The last gear of a micro servo turns the horn and the angle sensor. Datum: the wheel's lower face, on its axis; +x is the neutral direction.

- Driven at 23:7 by a pinion at x -5.7: 7 teeth, module 0.36, shift 0.75, 20 degrees, Ø3.6, from -0.3 to 3.1 mm high.
- Sensor shaft from below: Ø1.35 brass, tip at 2.7; its top 1 mm is flatted to 1.05 across, flat facing -x.
- Housing: radius 4.9 round the wheel, roof at 3.9, bearing bore Ø3.95 from there to 5.3.
- Stop ribs from height 3.2 to the roof, radius 2.85 to 4.9. Their faces lie parallel to the ±95 degree radii, 0.8 mm beyond them.
- Horn from 5.3 to 7.7: 20 teeth, Ø3.9 over lands, Ø3.42 at roots, 1.7 mm self-tapping screw.
- 0.05 N m working, 0.14 at stall; 40 N push.
- 200,000 a year.

At stall the teeth carry 0.14 N m / 4.37 mm = 32 N. On a 2.9 mm wide wheel of module 0.36 that is about 77 MPa at the root, so the gear is moulded in glass-filled nylon. Wheel, journal and spline are one piece, and the horn's torque crosses no joint.

The Ø3.9 journal runs in the housing's bore. A Ø5.4 collar ends 0.1 mm under the roof and takes an outward pull. Beside it, a lug 1.6 mm wide reaches radius 4.7 and meets the ribs at 95 degrees.

Below, the bore is round and grips the sensor's shaft over 1.5 mm above its lead-in, which steadies the gear. Above that it is D-shaped, and two crush ribs take up play on the flat. The bore ends at the shaft's tip, which carries the push.

The wheel is cored 1.8 mm deep round a Ø3.2 hub, which leaves hub and rim near 1 mm thick. Between the core and the collar's top the section is 2 mm, and this sets the cooling time in the mould. The screw's 1.45 mm pilot is 4 mm deep and stops 1 mm above the shaft.

The model, in build123d:

```python
"""Output gear."""

from collections import namedtuple
from math import acos, cos, degrees, hypot, pi, radians, sin, tan
from build123d import *

CROWN = 1
UPPER_SEAM = 15
TURRET_TOP = 24.4
SHAFT_TIP = 27.2
RING_H = 0.4
ROOF = TURRET_TOP - CROWN
FLOOR_R = 0.25
GEAR_PAD_H = 0.2
Teeth = namedtuple("Teeth", "count module shift outside root width")
WHEEL_1 = Teeth(47, 0.185, -1.14, 8.68, 7.86, 0.8)
WHEEL_2 = Teeth(38, 0.24, -0.47, 9.44, 8.4, 1)
PINION_2 = Teeth(8, 0.305, 0.85, 3.4, 2.1, 2.1)
OUTPUT_WHEEL = Teeth(23, 0.36, 0.14, 9.22, 7.66, 2.9)
PRESSURE_ANGLE = 20
KEY_PRESS = 0.01
BORE_LEAD_IN = 0.2
END_PLAY, FACE_GAP = 0.1, 0.3  # along the shafts: a gear's thrust face meets before its wheel touches anything
GEAR_1_Z = UPPER_SEAM + GEAR_PAD_H
GEAR_2_Z = GEAR_1_Z + WHEEL_1.width + FACE_GAP
OUTPUT_Z = GEAR_2_Z + WHEEL_2.width + PINION_2.width + END_PLAY
JOURNAL_D = 3.9
TIP_R = 0.4
SPLINE_TEETH, SPLINE_CORNERS, SPLINE_R = 20, (2.05, 1.66), 0.1  # 20-tooth horn spline, 3.9 over its lands and 3.42 at the roots
HORN_PILOT_D, HORN_PILOT_DEPTH = 1.45, 4  # for a 1.7 self-tapping horn screw
COLLAR_D, LUG_W, LUG_R = 5.4, 1.6, 4.7
HUB_D, RIM_BORE, WEB_T = 3.2, 5.6, 1.1
CRUSH_R, CRUSH_H, CRUSH_Y = 0.15, 0.05, 0.3
POT_SHAFT_D = 1.35
POT_SHAFT_TOP = 22.2
POT_FLAT = 1.05
POT_FLAT_L, POT_FLAT_GAP = 1, 0.1  # the flat lies at the tip; its step stays this far under the step in the output gear
POT_FLAT_Z = POT_SHAFT_TOP - POT_FLAT_L
ON = (Align.CENTER, Align.CENTER, Align.MIN)
UNDER = (Align.CENTER, Align.CENTER, Align.MAX)


def level(z):
    return Plane.XY.offset(z)


def gear_outline(teeth, z=0, gap_toward_pin=False):
    """Involute teeth whose roots are one arc from flank to flank; a tooth points to +x, or a gap to -x."""
    count, module, shift, outside, root, _ = teeth
    pressure, pitch = radians(PRESSURE_ANGLE), 2 * pi / count
    base, thickness = module * count / 2 * cos(pressure), module * (pi / 2 + 2 * shift * tan(pressure))
    involute = lambda angle: tan(angle) - angle
    slope = lambda r: acos(min(base / r, 1))
    half = lambda r: thickness / (module * count) + involute(pressure) - involute(slope(r))
    root_r = 0
    for _ in range(30):  # the arc grows until it touches both flanks
        root_r = base * (pitch / 2 - half(root / 2 + root_r))
    foot = hypot(base, max(base * tan(slope(root / 2 + root_r)) - root_r, 0))
    radii = [foot + (outside / 2 - foot) * (k / 4) ** 1.5 for k in range(5)]
    polar = lambda r, angle: (r * cos(angle), r * sin(angle))
    middle = pi + pitch / 2 if gap_toward_pin else 0
    rising = [polar(r, middle - half(r)) for r in radii]
    falling = [polar(r, middle + half(r)) for r in reversed(radii)]
    with BuildSketch(level(z)) as outline:
        with BuildLine(mode=Mode.PRIVATE) as tooth:
            Spline(rising)
            ThreePointArc(rising[-1], polar(outside / 2, middle), falling[0])
            Spline(falling)
            ThreePointArc(falling[-1], polar(root / 2, middle + pitch / 2), polar(foot, middle + pitch - half(foot)))
        make_face([edge.rotate(Axis.Z, degrees(k * pitch)) for k in range(count) for edge in tooth.edges()])
    return outline.sketch


def flatted_shaft(z, tight=0):
    """The D section of the potentiometer shaft."""
    with BuildSketch(level(z)) as section:
        Circle((POT_SHAFT_D - tight) / 2)
        with Locations((POT_SHAFT_D / 2 - POT_FLAT + tight / 2, 0)):
            Rectangle(POT_SHAFT_D, 2 * POT_SHAFT_D, align=(Align.MAX, Align.CENTER), mode=Mode.SUBTRACT)
    return section.sketch


def circles_at(edges, z, d):
    """The round edges of diameter d at height z."""
    return [e for e in edges.filter_by(GeomType.CIRCLE) if abs(e.center().Z - z) < 0.001 and abs(2 * e.radius - d) < 0.001]


collar_top, spline_foot, tip = ROOF - END_PLAY - OUTPUT_Z, TURRET_TOP + RING_H - OUTPUT_Z, SHAFT_TIP - OUTPUT_Z
with BuildPart() as gear:
    extrude(gear_outline(OUTPUT_WHEEL), OUTPUT_WHEEL.width)
    # Thrust collar with the stop lug
    with BuildSketch(level(OUTPUT_WHEEL.width)):
        Circle(LUG_R)
        Rectangle(LUG_R, LUG_W, align=(Align.MIN, Align.CENTER), mode=Mode.INTERSECT)
        Circle(COLLAR_D / 2)
    extrude(amount=collar_top - OUTPUT_WHEEL.width)
    Cylinder(JOURNAL_D / 2, tip, align=ON)
    fillet(circles_at(gear.edges(), collar_top, JOURNAL_D), FLOOR_R)
    fillet(circles_at(gear.edges(), tip, JOURNAL_D), TIP_R)
    # Horn spline: grooves with round roots, which leave lands of the shaft's full size
    with BuildSketch(mode=Mode.PRIVATE) as star:
        Polygon(*[Vector(SPLINE_CORNERS[k % 2], 0).rotate(Axis.Z, k * 180 / SPLINE_TEETH) for k in range(2 * SPLINE_TEETH)], align=None)
        fillet(star.vertices().filter_by(lambda v: hypot(v.X, v.Y) < JOURNAL_D / 2), SPLINE_R)
    with BuildSketch(level(spline_foot)):
        Circle(JOURNAL_D)
        add(star.sketch, mode=Mode.SUBTRACT)
    extrude(amount=tip - spline_foot, mode=Mode.SUBTRACT)
    with Locations((0, 0, tip)):
        Cylinder(HORN_PILOT_D / 2, HORN_PILOT_DEPTH, align=UNDER, mode=Mode.SUBTRACT)
    # Cored from below, round a hub that is keyed on the potentiometer shaft
    with BuildSketch():
        Circle(RIM_BORE / 2)
        Circle(HUB_D / 2, mode=Mode.SUBTRACT)
    extrude(amount=OUTPUT_WHEEL.width - WEB_T, mode=Mode.SUBTRACT)
    fillet([e for d in (RIM_BORE, HUB_D) for e in circles_at(gear.edges(), OUTPUT_WHEEL.width - WEB_T, d)], FLOOR_R)
    # Two crush ribs bear on the shaft's flat and take up the play of moulding
    with BuildSketch():
        add(flatted_shaft(0, KEY_PRESS))
        with Locations([(POT_SHAFT_D / 2 - POT_FLAT + CRUSH_H - CRUSH_R, side * CRUSH_Y) for side in (1, -1)]):
            Circle(CRUSH_R, mode=Mode.SUBTRACT)
    extrude(amount=POT_SHAFT_TOP - OUTPUT_Z, mode=Mode.SUBTRACT)
    # Below the flat the bore is round and steadies the gear against tilting; a cone leads the shaft's tip on
    bore_r, round_depth = (POT_SHAFT_D - KEY_PRESS) / 2, POT_FLAT_Z + POT_FLAT_GAP - OUTPUT_Z
    Cylinder(bore_r, round_depth, align=ON, mode=Mode.SUBTRACT)
    with Locations((0, 0, round_depth)):
        Cone(bore_r, 0, bore_r, align=ON, mode=Mode.SUBTRACT)
    Cone(POT_SHAFT_D / 2 + BORE_LEAD_IN, POT_SHAFT_D / 2 - 2 * BORE_LEAD_IN, 3 * BORE_LEAD_IN, align=ON, mode=Mode.SUBTRACT)

result = gear.part
```
